A coreless motor in a toy drone turns its rotor through a right-angle gear pair, and this is the driving gear. It sits on a knurled 0.8 mm spindle that stands 4.0 mm out of the motor's face, and meshes with an acetal crown gear of 26 teeth, module 0.4 and 20° pressure angle, whose teeth lie 0.8 to 1.75 mm from that face, with tips 1.11 mm and roots 1.92 mm from the spindle's axis. The rotor should turn about 3.7 times slower than the motor, which reaches 40,000 rpm and 1.1 mN m, or 4 mN m for 20 ms when blocked; 800,000 are needed a year, at toy cost.

The ratio sets the tooth count: 26 / 3.7 gives 7. At 1.4 mm pitch radius the teeth carry 1.1 / 1.4 = 0.8 N, and 4 / 1.4 = 2.9 N when blocked, which suits plastic. Moulded PA6 is cheap at 800,000 a year and is a different plastic from the acetal gear it rubs on.

A profile shift of 0.15 module thickens the roots of so small a gear. Tips end at 1.82 mm radius, 0.10 mm short of the crown gear's roots. The pinion's own roots lie at 0.96 mm, 0.15 mm clear of the other tips.

The bore is 0.78 mm for a press fit, with a lead-in at its mouth, and leaves 0.57 mm of plastic under each root. A length of 2.4 mm covers the mating teeth with some to spare at both ends. The mould's gate feeds an end face, so no flank carries a scar.

The model, in FreeCAD:

```python
"""Pinion. Its axis is z; the end at z = 0, with the bore's lead-in, looks toward the motor and sits 0.4 mm from the motor's face."""

import FreeCAD as App
import Part
from FreeCAD import Vector
from math import acos, cos, pi, radians, sin, tan

SPINDLE_D = 0.8
MODULE = 0.4
PINION_TEETH = 7
SHIFT = 0.15
ADDENDUM = 0.9
PRESSURE = 20
PINION_L = 2.4
SHAFT_TIGHT = 0.02
PINION_ROOT = MODULE * (PINION_TEETH / 2 - 1.25 + SHIFT)
PINION_TIP = MODULE * (PINION_TEETH / 2 + ADDENDUM + SHIFT)


def bore(d, z0, z1, mouth):
    """A hole that opens at z0, where mouth is its lead-in chamfer."""
    profile = [(0, z0), (d / 2 + mouth, z0), (d / 2, z0 + mouth), (d / 2, z1), (0, z1), (0, z0)]
    face = Part.Face(Part.makePolygon([Vector(r, 0, z) for r, z in profile]))
    return face.revolve(Vector(0, 0, 0), Vector(0, 0, 1), 360)


def tooth_angle(r):
    """Half the angle that a pinion tooth takes up at radius r."""
    base, involute = MODULE * PINION_TEETH / 2 * cos(radians(PRESSURE)), lambda a: tan(a) - a
    pressure = acos(min(base / r, 1))
    return (pi / 2 + 2 * SHIFT * tan(radians(PRESSURE))) / PINION_TEETH + involute(radians(PRESSURE)) - involute(pressure)


base = MODULE * PINION_TEETH / 2 * cos(radians(PRESSURE))
radii = (PINION_ROOT, base, (base + PINION_TIP) / 2, PINION_TIP)
flank = [Vector(r * cos(tooth_angle(r)), r * sin(tooth_angle(r)), 0) for r in radii]
back = [Vector(p.x, -p.y, 0) for p in flank]

edges = []
for i in range(PINION_TEETH):
    turn, half, following = [
        App.Rotation(Vector(0, 0, 1), 360 * n / PINION_TEETH) for n in (i, i + 0.5, i + 1)
    ]
    f = [turn.multVec(p) for p in flank]
    b = [turn.multVec(p) for p in back]
    root_middle = half.multVec(Vector(PINION_ROOT, 0, 0))
    edges += [
        Part.LineSegment(b[0], b[1]).toShape(),
        Part.Arc(b[1], b[2], b[3]).toShape(),
        Part.LineSegment(b[3], f[3]).toShape(),
        Part.Arc(f[3], f[2], f[1]).toShape(),
        Part.LineSegment(f[1], f[0]).toShape(),
        Part.Arc(f[0], root_middle, following.multVec(back[0])).toShape(),
    ]

pinion = Part.Face(Part.Wire(edges)).extrude(Vector(0, 0, PINION_L))
pinion = pinion.cut(bore(SPINDLE_D - SHAFT_TIGHT, 0, PINION_L, mouth=0.15))

result = pinion
Part.show(result)
```
